Two nylon fingers of a robot's gripper slide sideways, 18 mm each, and need a hard track behind them. With x up, y across and z forward, the nylon housing offers a flat land at z = 43, 58 mm wide about y = 0, between an open slot above x = 3.5 and a ledge below x = -3.6. The fingers' backs, which reach up to x = -2.5, pass at z = 45.2; when shut, they span 11.5 to 27 mm from the middle on each side. Pushed upward at the tip, a finger leans on the track with up to 50 N. There is no room for screw heads in front. The track is in plain view. Dry indoor use; 60 robots a year, one in each.

Nylon sliding on nylon wears and sticks, so the track is steel. A strip of S235, 7 × 58 × 2 mm, fills the land between slot and ledge and leaves 0.2 mm to the fingers' backs. The fingers overlap only its lowest 1 mm, but 50 N on 1 × 15.5 mm is just 3 MPa when shut, and 20 MPa on the 2.5 mm of length left at 15 mm of stroke. The housing backs the strip over its whole length, so plain mild steel is enough.

It is bonded on, because a screw head would stand in the fingers' way. The full 58 mm is used: a finger's inner edge then leaves the track only in the last 0.5 mm of its stroke. But past 16.5 mm of stroke less than 1 mm of length is left, and 50 N on it would be over 50 MPa, which dents the nylon, so something else must steady the finger over the last 1.5 mm.

The laser cuts the outline with 0.5 mm corner radii. Tumbling rounds the edges that the nylon runs over. Blackening adds only about a micrometre, so the clearance stays as cut.

The part in CadQuery (millimetres):

```python
"""Guide rail. The fingers' backs slide on it."""

import cadquery as cq

LEAD = 0.5  # corner radius
GRIP_W = 58
GRIP_FRONT = 45
GRIP_SLOT = (3.5, 13.5)
RAIL = (7, GRIP_W, 2)

RAIL_X, RAIL_Z = (GRIP_SLOT[0] - RAIL[0], GRIP_SLOT[0]), (GRIP_FRONT - RAIL[2], GRIP_FRONT)

result = (
    cq.Workplane("XY", origin=(sum(RAIL_X) / 2, 0, RAIL_Z[0]))
    .rect(RAIL[0], RAIL[1])
    .extrude(RAIL_Z[1] - RAIL_Z[0])
    .edges("|Z")
    .fillet(LEAD)
)
```
